Seal between a robot's cast elbow housing and the cast cover over its motor. The joint must keep out dust and splashing water (IP54), resist traces of gear grease, and survive repeated opening by a fitter.

Datum: the motor's axis, in the plane of the joint.
- Outline of both castings, as corners with their radii: (−104, −104) R103; (104, −104) R96; (104, 16) R16; (156, 36) R28; (156, 108) R46; (−104, 108) R103.
- The housing's land is 17 mm wide all round.
- The cover's rim is 5 mm wide, and wider round its screws.
- Six M5 screws pass through, at (−95, 0), (−47.5, −82.3), (47.5, −82.3), (146, 60), (90, 99) and (−30, 94).
- Both faces are milled.
- Quantity: 300 a year.

NBR resists grease and is soft enough for two milled faces with few screws. A flat ring is cut from 1 mm sheet, and the screws squeeze it by a fifth, to 0.8 mm.

The ring follows the castings' outline but stays 0.5 mm inside it, so that no rubber shows or catches paint. Its inner edge lies 16 mm in from the outline, 1 mm short of the housing's opening, so it can't hang into the motor's room.

The band is thus 15.5 mm wide, much wider than the cover's 5 mm rim. This width takes the screw holes without lobes and keeps the ring from stretching out of shape while it is laid on. The holes are 5.5 mm. At the tightest, (47.5, −82.3), only about 1.4 mm of rubber remains on the inner side, and 8.6 mm on the outer.

The part in OpenSCAD (millimetres):

```openscad
// Elbow gasket.

$fn = 360;
eps = 0.01;

CLEAR_M5 = 5.5;
GASKET_T = 0.8;

BARREL_R = 104;
LOBE_END = 156;
LOBE_TOP = 108;
COVER_SCREWS = concat(
    [for (a = [180, 240, 300]) 190 / 2 * [cos(a), sin(a)]],
    [[146, 60], [90, 99], [-30, 94]]
);

function heading(from, to) = atan2(to[1] - from[1], to[0] - from[0]);

// Arc of radius r that rounds a corner, entered at heading a and left after a turn.
function corner(spot, r, a, turn) =
    let (
        side = sign(turn),
        centre = spot
            - r * tan(abs(turn) / 2) * [cos(a), sin(a)]
            + side * r * [-sin(a), cos(a)],
        steps = ceil($fn * abs(turn) / 360)
    )
    [for (i = [0 : steps])
        let (b = a + turn * i / steps)
        centre + side * r * [sin(b), -cos(b)]];

// A polygon's points; the third number rounds that corner.
function outline(points) =
    let (n = len(points))
    [for (k = [0 : n - 1])
        let (
            p = points[k],
            a = heading(points[(k + n - 1) % n], p),
            b = heading(p, points[(k + 1) % n]),
            turn = (b - a + 540) % 360 - 180
        )
        each corner([p[0], p[1]], p[2], a, turn)];

// The outline of both castings, moved inward by inset.
function lobed(inset) =
    let (
        r = BARREL_R - inset,
        right = LOBE_END - inset,
        top = LOBE_TOP - inset
    )
    [
        [-r, -r, r - 1],
        [r, -r, r - 8],
        [r, 16 + inset * 0.6, 16 + inset],
        [right, 36 + inset * 0.7, 28 - inset],
        [right, top, 46 - inset],
        [-r, top, r - 1]
    ];

edge = lobed(0.5);
window = lobed(16);

difference() {
    linear_extrude(height = GASKET_T)
        polygon(outline(edge));

    translate([0, 0, -eps])
        linear_extrude(height = GASKET_T + 2 * eps)
            polygon(outline(window));

    for (p = COVER_SCREWS)
        translate([p[0], p[1], -eps])
            cylinder(d = CLEAR_M5, h = GASKET_T + 2 * eps);
}
```
